A soft pump button on a water-filled toy needs a ring that holds it down, seals it and frames it. Heights are from the case's flat face, diameters about the button's axis.

- Case, ABS: a collar 24.4 inside and 1 high surrounds the place; a boss 18.6 across and 1 high stands in the middle.
- Button flange: 21.2 outside, 1.7 thick, with beads at 20.4 that make it 2.3 free. It needs 20 to 30% squeeze, the same on every toy.
- Button skirt: 18.8 across at the flange, bowing to 19.6 higher up. When pressed it rolls outward into a fold about 24 across, and must not be cut or pinched.
- The pressed crown stops 4.5 above the face, and the thumb must reach it there.
- The ring must never come off in a child's hands.

The toy needs 600,000 of them a year.

The squeeze has to come from a moulded step, not from the operator, so the ring bottoms on the case. Its recess is 1.7 mm high, which presses the 2.3 mm flange and beads by 26%. A ridge 0.3 mm high under the 1 mm foot melts in ultrasonic welding until the foot lands. ABS is chosen because the case is ABS.

The outside is 24.2 mm, 0.1 mm clear of the collar all round. The 19.4 mm bore covers 0.9 mm of the flange and lets the soft skirt, 19.6 mm at its bow, slip through in assembly.

At 3.1 mm high the ring stays 1.4 mm below the pressed crown. Its top is dished from there to 2.6 mm at the bore, to make room for the skirt's fold, and the edges are rounded by 0.3 mm. The flat band outside the dish takes the welding horn. Injection moulding gives all this without an undercut.

The model, in CadQuery:

```python
"""Bezel."""

import math

import cadquery as cq

FLANGE_T = 1.7
BEZEL_D, BEZEL_DISH_D, BEZEL_BORE, BEZEL_LIP_H, BEZEL_H, BEZEL_EDGE = 24.2, 21.4, 19.4, 2.6, 3.1, 0.3
BEZEL_FOOT = 1
BEZEL_RIDGE = 0.3

# Ring, dished on top for the skirt's fold and recessed underneath for the flange, with an energy director on its foot
r, dish, bore = BEZEL_D / 2, BEZEL_DISH_D / 2, BEZEL_BORE / 2
mid = r - BEZEL_FOOT / 2
tip = BEZEL_RIDGE - BEZEL_RIDGE / math.tan(math.radians(50))

profile = (
    cq.Sketch()
    .polygon([
        (r - BEZEL_FOOT, 0),
        (mid - BEZEL_RIDGE, 0),
        (mid - tip, -BEZEL_RIDGE),
        (mid + tip, -BEZEL_RIDGE),
        (mid + BEZEL_RIDGE, 0),
        (r, 0),
        (r, BEZEL_H),
        (dish, BEZEL_H),
        (bore, BEZEL_LIP_H),
        (bore, FLANGE_T),
        (r - BEZEL_FOOT, FLANGE_T),
        (r - BEZEL_FOOT, 0),
    ])
    .vertices("<X or >Y")
    .fillet(BEZEL_EDGE)
    .reset()
)

bezel = cq.Workplane("XZ").placeSketch(profile).revolve(360, (0, 0, 0), (0, 1, 0))

result = bezel
```
